The closing force of a small gas valve is set once, at calibration, by moving the upper end of its return spring, and this part does that from outside while holding back dry gas at 10 bar. It enters a fixed core from below: in mm above the core's lower face there is a 5 bore up to 15, then an M4x0.5 thread to the open top at 26. The spring is 4.6 outside and 3.4 inside, has a rate of 2.95 N/mm, ends at a nominal height of 6.4 and pushes with up to 9.5 N; a screwdriver reaches in from the top, and 3,000 are made a year.

Setting and sealing are combined in one turned piece of 303 stainless: a threaded stem above, a plain piston below.

The piston is 4.9 mm across and 7 mm long. Its groove, 3.5 mm at the root and 1.4 mm wide, takes a 3.5x1 O-ring, squeezed 25 % in the 5 mm bore. Gas pushes up with 1 × π/4 × 5² = 20 N, but the piston is wider than the M4 thread, so it cannot be blown out even if the thread is turned too far.

One turn moves the spring 0.5 mm, which changes the force by 1.5 N and makes fine setting easy. From the nominal place the piston can rise 1.6 mm.

A 3 mm spigot, 2 mm long, centres the spring. Total length above the spring face is 19 mm, so the 1 mm driver slot ends 0.6 mm inside the core's top. A relief, 2.5 mm wide, lets the thread run out.

The part in build123d (millimetres):

```python
"""Adjuster; z = 0 is the piston's spring face, nominally 6.4 above the core's lower face, and z points up to the driver slot."""

from build123d import *

ADJUSTER_D = 4
ADJUSTER_L, PISTON_D, PISTON_L, GLAND_ROOT, GLAND_AT, GLAND_W, DRIVER_SLOT = 19, 4.9, 7, 3.5, 4, 1.4, 1
DOWN = (Align.CENTER, Align.CENTER, Align.MAX)


def half_section(points):
    """The half section of a round piece, from (diameter, z) corners."""
    with BuildSketch(Plane.XZ) as section:
        Polygon(*[(d / 2, z) for d, z in points], align=None)
    return section.sketch


ADJUSTER_PROFILE = [(2.4, -2), (3, -1.5), (3, 0), (PISTON_D, 0), (PISTON_D, PISTON_L), (ADJUSTER_D, PISTON_L),
                    (ADJUSTER_D, ADJUSTER_L - 0.35), (ADJUSTER_D - 0.7, ADJUSTER_L)]
ADJUSTER_GROOVES = [(GLAND_ROOT, GLAND_AT, GLAND_W), (ADJUSTER_D - 0.7, PISTON_L, 2.5)]


def turned(profile, grooves=()):
    revolve(half_section([(0, profile[0][1]), *profile, (0, profile[-1][1])]), Axis.Z)
    for root, z, width in grooves:
        revolve(half_section([(root, z), (2 * root, z), (2 * root, z + width), (root, z + width)]), Axis.Z, mode=Mode.SUBTRACT)


with BuildPart() as adjuster:
    turned(ADJUSTER_PROFILE, ADJUSTER_GROOVES)
    with Locations((0, 0, ADJUSTER_L)):
        Box(2 * ADJUSTER_D, DRIVER_SLOT, DRIVER_SLOT, align=DOWN, mode=Mode.SUBTRACT)

result = adjuster.part
```
